Last pinion before the output of a small servo. It carries 150 N mm at stall and turns at up to 264 rpm on a fixed, hardened 1.48 mm pin, greased.

Datum is its upper end, with distances running down from there:

- 0.15 mm above the datum: the cover, which keeps the pinion from rising further.
- 0 to 2.0 mm: a steel wheel with a 4.5 mm bore, which drives this pinion and must be fixed to it.
- 2.3 to 5.1 mm: the output wheel, 32 teeth, module 0.4, 20 deg, profile shift -0.4, axis 8.6 mm away. Ratio 32:11.
- 3.8 mm and below: the collar of the gear on the next pin, 7.2 mm across, axis 6.6 mm away on the side opposite the output wheel. It must not be touched.
- 5.2 mm: the end of the gear below, 3.8 mm across, on the same pin. The two ends run on each other at different speeds.

Play on the pin adds to the free play at the output, so keep it near 0.02 mm. Quantity: 30,000 a year.

Tooth force is 150 / 2.2 = 68 N, gear losses included, and the bore and lower end rub as well. That calls for a hard surface: 16MnCr5, turned, hobbed and case-hardened.

Eleven teeth at module 0.4 follow from the ratio and centres. A +0.4 shift limits undercut and balances the wheel's -0.4.

The teeth run the whole 5.2 mm length. Over the first 2.0 mm they are turned down to 4.53 mm, so their stumps bite 0.03 mm into the wheel's 4.5 mm bore like a knurl. The root circle is 3.7 mm, so enough tooth is left to grip. A tighter fit in a steel wheel would close the bore on the pin. The shoulder where full teeth begin locates the wheel.

Full teeth cover the output wheel's face with 0.3 mm over at one end and 0.1 mm at the other. Lifted against the cover, the pinion leaves 0.05 mm of that face bare, under 2% of it. The tips, 5.48 mm across, pass the next gear's collar with 0.26 mm to spare. The bore is 1.5 mm H7, broached before hardening and chamfered at both ends, with 1.1 mm of steel up to the tooth roots.

CAD program (FreeCAD, mm):

```python
"""Third pinion, drawn upside down: z = 0 is its upper end, and z runs down the part."""

from math import acos, cos, pi, radians, sin, tan
import FreeCAD as App
import Part
from FreeCAD import Vector

PRESSURE_ANGLE, SHIFT, BACKLASH = 20, 0.4, 0.1  # pinions +SHIFT, wheels -SHIFT; backlash in modules, off the wheels
TOPPING = 0.1  # in modules, off the pinions' diameter: it leaves their tips a land
COARSE_M = 0.4
THIRD_PINION_TEETH = 11
THIRD_FACE = 2.0
LARGE_BORE = 4.5
STEEL_BITE = 0.03  # on the diameter; a tighter fit in the steel wheel would close the bore on the pin
CENTRE_BORE = 1.5
EDGE = 0.1
THIRD_Z = 22.1
TRAIN_TOP_Z = 27.3


def polar(r, angle):
    return Vector(r * cos(angle), r * sin(angle), 0)


def tip_d(module, teeth, shift):
    return module * (teeth + 2 + 2 * shift - (TOPPING if shift > 0 else 0))


def gear_outline(module, teeth, shift, backlash=BACKLASH):
    """Involute spur teeth, the first one on +x."""
    pitch_r = module * teeth / 2
    base_r, tip_r = pitch_r * cos(radians(PRESSURE_ANGLE)), tip_d(module, teeth, shift) / 2
    root_r = pitch_r + (shift - 1.25) * module
    thickness = module * (pi / 2 + 2 * shift * tan(radians(PRESSURE_ANGLE)) - (backlash if shift < 0 else 0))

    def involute(r):
        return tan(acos(min(base_r / r, 1))) - acos(min(base_r / r, 1))

    def half(r):
        return thickness / 2 / pitch_r + involute(pitch_r) - involute(r)

    foot_r = max(base_r, root_r)
    flank = (foot_r, (foot_r + tip_r) / 2, tip_r)
    edges = []
    for k in range(teeth):
        a, step = 2 * pi * k / teeth, 2 * pi / teeth
        if root_r < foot_r:
            edges.append(Part.LineSegment(polar(root_r, a - half(foot_r)), polar(foot_r, a - half(foot_r))).toShape())
        edges.append(Part.Arc(*[polar(r, a - half(r)) for r in flank]).toShape())
        edges.append(Part.Arc(polar(tip_r, a - half(tip_r)), polar(tip_r, a), polar(tip_r, a + half(tip_r))).toShape())
        edges.append(Part.Arc(*[polar(r, a + half(r)) for r in reversed(flank)]).toShape())
        if root_r < foot_r:
            edges.append(Part.LineSegment(polar(foot_r, a + half(foot_r)), polar(root_r, a + half(foot_r))).toShape())
        edges.append(Part.Arc(polar(root_r, a + half(foot_r)), polar(root_r, a + step / 2), polar(root_r, a + step - half(foot_r))).toShape())
    return Part.Face(Part.Wire(edges))


def half_section(*points):
    """A turned section from (radius, height) corners."""
    # on -x, so that the seam of the turned faces falls in a gap between teeth
    corners = [Vector(-r, 0, z) for r, z in points]
    return Part.Face(Part.makePolygon(corners + corners[:1]))


module = COARSE_M
teeth = THIRD_PINION_TEETH
length = TRAIN_TOP_Z - THIRD_Z
bore = CENTRE_BORE
seat_d = LARGE_BORE
seat_l = THIRD_FACE
bite = STEEL_BITE

tip_r, seat_r = tip_d(module, teeth, SHIFT) / 2 + 0.01, (seat_d + bite) / 2
gear = gear_outline(module, teeth, SHIFT).extrude(Vector(0, 0, length))
turned = half_section((bore / 2, EDGE), (bore / 2 + EDGE, 0), (seat_r - EDGE, 0), (seat_r, EDGE), (seat_r, seat_l), (tip_r, seat_l), (tip_r, length - EDGE),
                      (tip_r - EDGE, length), (bore / 2 + EDGE, length), (bore / 2, length - EDGE)).revolve(Vector(0, 0, 0), Vector(0, 0, 1), 360)

result = gear.common(turned)
Part.show(result)
```
